- Sits behind a computer's main board and ties together the four posts that a processor cooler is screwed to.
- Datum: the socket's centre.
- One piece must take M3 screws for three hole patterns: a 75 mm square, a 78 mm square, and 90 (x) by 54 (y).
- Each screw has a 5.6 mm head behind the part. A 6 mm round spacer stands between the part and the board at each screw in use.
- Each post pulls with up to 54 N, straight through screw, part and spacer.
- The user holds it in place by hand while fitting the posts, indoors.
- The case's opening leaves 120 x 110 mm.
- Needed: 100,000 a year.

The load passes straight from screw head to spacer, so the part mainly keeps four posts in position. Flat DC01 sheet, 1.5 thick, does that. It is pierced and blanked in a progressive die, tumbled until no burr is left to cut the user's fingers, then painted black against rust.

The two square patterns differ by only 1.5 mm in x and y per corner, too little for separate holes. One slot, 3.4 wide along the diagonal, serves both. The 90 x 54 pattern gets round 3.4 holes, about 10 mm of metal away from the slots.

The outline, about 102 x 90, follows the holes and leaves 4 mm or more outside each, well over a thickness, so the edge does not tear in the die. A 52 x 42 window takes out about 25 g where no post stands; the ring round it stays about 12 wide. The plate bears only at its screws, so it does not support the board's middle.

CAD program (CadQuery, mm):

```python
"""Backplate."""

import math

import cadquery as cq

SIDES = (1, -1)
M3_CLEAR = 3.4
SOCKET, SOCKET_SMALL, AM4 = 78, 75, (90, 54)
BACKPLATE = [(38, 14), (51, 22), (51, 31), (43, 45), (35, 45), (24, 33)]  # one quarter
BACKPLATE_T, BACKPLATE_WINDOW, BACKPLATE_WINDOW_R = 1.5, (52, 42), 8


def round_four(points):
    """The corners of one quarter, mirrored into a whole outline."""
    half = points + [(-x, y) for x, y in reversed(points)]
    return half + [(-x, -y) for x, y in half]


def socket_slot(a, b, width):
    """From the small Intel square to the large one, in the quarter of the signs a and b."""
    middle = (SOCKET + SOCKET_SMALL) / 4
    length = (SOCKET - SOCKET_SMALL) / 2 * math.sqrt(2) + width
    return (
        cq.Workplane("XY")
        .center(a * middle, b * middle)
        .slot2D(length, width, 45 * a * b)
        .extrude(BACKPLATE_T)
    )


window = (
    cq.Workplane("XY")
    .rect(*BACKPLATE_WINDOW)
    .extrude(BACKPLATE_T)
    .edges("|Z")
    .fillet(BACKPLATE_WINDOW_R)
)

plate = (
    cq.Workplane("XY")
    .polyline(round_four(BACKPLATE))
    .close()
    .extrude(BACKPLATE_T)
    .edges("|Z")
    .fillet(5)
    .cut(window)
)
for a in SIDES:
    for b in SIDES:
        plate = plate.cut(socket_slot(a, b, M3_CLEAR))

holes = cq.Workplane("XY").rarray(*AM4, 2, 2).circle(M3_CLEAR / 2).extrude(BACKPLATE_T)

result = plate.cut(holes)
```
